Over the bolted joint in the middle of our track, the guide rail needs protection from falling paint mist. Two posts stand there, 400 mm apart between centres and 80 mm wide. Each is shared with the neighbouring cover, which ends at the post's centre line.

Take the posts' top and outer faces as datum. M6 threads in the tops lie 36 and 66 mm in from the outer face, 20 mm from each post's centre line. The rail is 45 mm wide, with its middle 61 mm in. On one side of the track an oil tank travels past 14 mm above the post tops. On the outside, the joint's flange ears come up to 182 mm below the post tops. The piece must come off by itself when someone needs to reach the joint. Forty a year.

An angle of 3 mm S235, laser-cut and folded once, shields the rail from above and from outside, and it rests on the posts' two faces without further brackets.

The top is 104 mm wide and reaches 101 mm in from the posts' outer face, 17.5 mm past the rail's inner edge. The skirt is 180 mm high overall and stops 5 mm above the flange ears. Length is 399 mm for a 400 mm pitch, so the piece stops 0.5 mm short of each post's centre line and lifts out without disturbing its neighbours.

Four 6.6 mm holes match the posts' threads. The sheet takes 3 mm of the 14 mm below the oil tank, and low button-head screws about 3.3 mm more, which leaves over 7 mm. The long edges and the ends are broken by 0.4 mm because the cover is handled whenever the joint is inspected.

The part in build123d (millimetres):

```python
"""Joint cover. The origin is its outer corner at mid-length, 3 mm above the posts' tops and 3 mm outside their outer faces; -x points inward."""

import math
from build123d import *

CLEAR = {4: 4.5, 6: 6.6, 8: 9, 10: 11, 12: 13.5, 16: 17.5, 20: 22}  # ISO 273
DEBURR = 0.4
SHEET_T = 3
SIDES = (-1, 1)
BEAM_OUT = 515
SECTION_L, END_T = 5000, 30
MIDDLE = END_T + SECTION_L
LENGTH = 2 * MIDDLE
COVER_TOP, COVER_IN, SKIRT_Z, COVER_SEAM = 420, 445, 240, 1
COVER_PITCH, COVERS = 1610, 3
JOINT_COVER_PITCH = LENGTH - 2 * COVERS * COVER_PITCH
SHORT_COVER_PITCH = 850  # of another, longer cover on the same track
COVER_SCREW_X, COVER_SCREW_END = (480, 510), 20
POST_PAD_T = 25
POST_W = 80
POST_T = 6
POST_OUT = BEAM_OUT + POST_PAD_T + POST_T
COVER_OUT = POST_OUT + SHEET_T
UNDER = (Align.CENTER, Align.CENTER, Align.MAX)


def level(points, z):
    return Locations(*[(x, y, z) for x, y in points])


def drilled(d, depth):
    Cylinder(d / 2, depth, align=UNDER, mode=Mode.SUBTRACT)


def corners(sketch, test):
    return [v for v in sketch.vertices() if test(v.X, v.Y)]


def angle_section(leg_x, leg_y, t, r):
    """A bent angle with its outer corner at the origin; the legs' signs give their directions."""
    tx, ty = math.copysign(t, leg_x), math.copysign(t, leg_y)
    with BuildSketch() as section:
        Polygon((0, 0), (leg_x, 0), (leg_x, ty), (tx, ty), (tx, leg_y), (0, leg_y), align=None)
        fillet(corners(section, lambda x, y: math.dist((x, y), (0, 0)) < 0.01), r + t)
        fillet(corners(section, lambda x, y: math.dist((x, y), (tx, ty)) < 0.01), r)
    return section.sketch


def cover_holes(pitch):
    """A row of two at each end; only a cover of SHORT_COVER_PITCH gets a third row, so this one has four holes."""
    rows = [s * (pitch / 2 - COVER_SCREW_END) for s in SIDES] + [pitch / 2 - POST_W + COVER_SCREW_END] * (pitch == SHORT_COVER_PITCH)
    return [(x - COVER_OUT, y) for x in COVER_SCREW_X for y in rows]


pitch = JOINT_COVER_PITCH

section = angle_section(COVER_IN - COVER_OUT, SKIRT_Z - COVER_TOP, SHEET_T, SHEET_T)
with BuildPart() as sheet:
    extrude(Plane.XZ * section, (pitch - COVER_SEAM) / 2, both=True)
    lengthwise = sheet.edges().filter_by(Axis.Y)
    ends = sheet.faces().filter_by(Axis.Y).edges()
    chamfer(lengthwise.group_by(Axis.X)[0] + lengthwise.group_by(Axis.Z)[0] + ends, DEBURR)
    with level(cover_holes(pitch), 0):
        drilled(CLEAR[6], SHEET_T)

result = sheet.part
```
